- Locates a 5.9 kg battery on the floor of a sheet-steel box that is carried, laid down in vans and sometimes falls over: 58 N in any direction, and jolts.
- Battery: 181 x 77 x 167 mm, upright, centred on the datum (middle of the floor's top face; x along the battery).
- It stands on two sponge pads, 40 x 75 mm at x = ±60, 7 mm thick under load.
- A webbing strap, 25 x 1.5 mm, goes under the battery at x = 0 and over its top.
- The battery leaves toward +y through an opening whose sill is 34 mm above the floor and whose top is 234 mm above it.
- The box is vented and may be damp.
- 400 a year.

The tray stops the battery from sliding, and the strap holds it down. A shallow folded tray does this: 1.2 mm DC01 sheet, laser-cut, four walls bent up, spot welded to the floor and powder coated with the box.

Outside it is 186 x 83 mm. That leaves 1.3 mm at each end of the battery and 1.8 mm at each side, enough to drop it in by feel. The walls are 30 mm high. They hold the lowest 22 mm of the battery above its pads, yet end below the 34 mm sill, so they add nothing to the lift.

A slot 25.6 x 3 mm in each long wall lets the strap through just under the battery, between the pads. The corners are notched for the bends and left open, which also drains them.

The part in build123d (millimetres):

```python
"""Battery tray."""

import math
from build123d import *

SHEET = 1.2
PAD_SQUEEZED = 7
TRAY, STRAP_W, STRAP_T = (186, 83, 30), 25, 1.5
X, Y, Z = Vector(1, 0, 0), Vector(0, 1, 0), Vector(0, 0, 1)
SIDES = (-1, 1)  # the sheet's two faces, either side of its middle line


def sin(angle):
    return math.sin(math.radians(angle))


def cos(angle):
    return math.cos(math.radians(angle))


def strip(start, heading, moves, t):
    """The section of a bent sheet, along its middle line: a number goes straight on, (angle, inside radius) bends to the left."""
    p, edges = Vector(*start), []
    left = lambda h: Vector(-sin(h), cos(h))
    edges.append(Edge.make_line(p + left(heading) * t / 2, p - left(heading) * t / 2))
    for move in moves:
        if isinstance(move, tuple):
            angle, radius = move[0], math.copysign(move[1] + t / 2, move[0])
            centre = p + left(heading) * radius
            edges += [Edge.make_three_point_arc(*(centre - left(heading + angle * f) * (radius + s * t / 2) for f in (0, 0.5, 1))) for s in SIDES]
            heading += angle
            p = centre - left(heading) * radius
        else:
            q = p + Vector(cos(heading), sin(heading)) * move
            edges += [Edge.make_line(p + left(heading) * s * t / 2, q + left(heading) * s * t / 2) for s in SIDES]
            p = q
    edges.append(Edge.make_line(p + left(heading) * t / 2, p - left(heading) * t / 2))
    return Face(Wire(edges))


def flange(start, end, out, turn, length, t, angle=90):
    """A bend of one thickness' radius and the flat beyond it, on the edge from start to end (at mid-thickness)."""
    plane = Plane(origin=start, x_dir=out, z_dir=out.cross(turn))
    return Solid.extrude(plane * strip((0, 0), 0, [(angle, t), length], t), Vector(end) - Vector(start))


def tray(w, h, t):
    """The flat middle of a folded sheet that is w by h outside, with its corners notched for the bends."""
    with BuildSketch() as s:
        Rectangle(w - 4 * t, h - 6 * t)
        Rectangle(w - 6 * t, h - 4 * t)
    return s.sketch


# Spot welded in the middle of the floor, where the battery's weight steadies the box; slotted for the strap
(w, l, h), t = TRAY, SHEET
with BuildPart() as p:
    extrude(tray(w, l, t), t)
    for out, half, other in ((X, w / 2, l / 2), (-X, w / 2, l / 2), (Y, l / 2, w / 2), (-Y, l / 2, w / 2)):
        middle, along = out * (half - 2 * t) + Z * t / 2, out.cross(Z) * (other - 3 * t)
        add(flange(middle - along, middle + along, out, Z, h - 2 * t, t))
    with Locations((0, 0, t + PAD_SQUEEZED - STRAP_T / 2)):
        Box(STRAP_W + 0.6, l + 2, 2 * STRAP_T, mode=Mode.SUBTRACT)

result = p.part
```
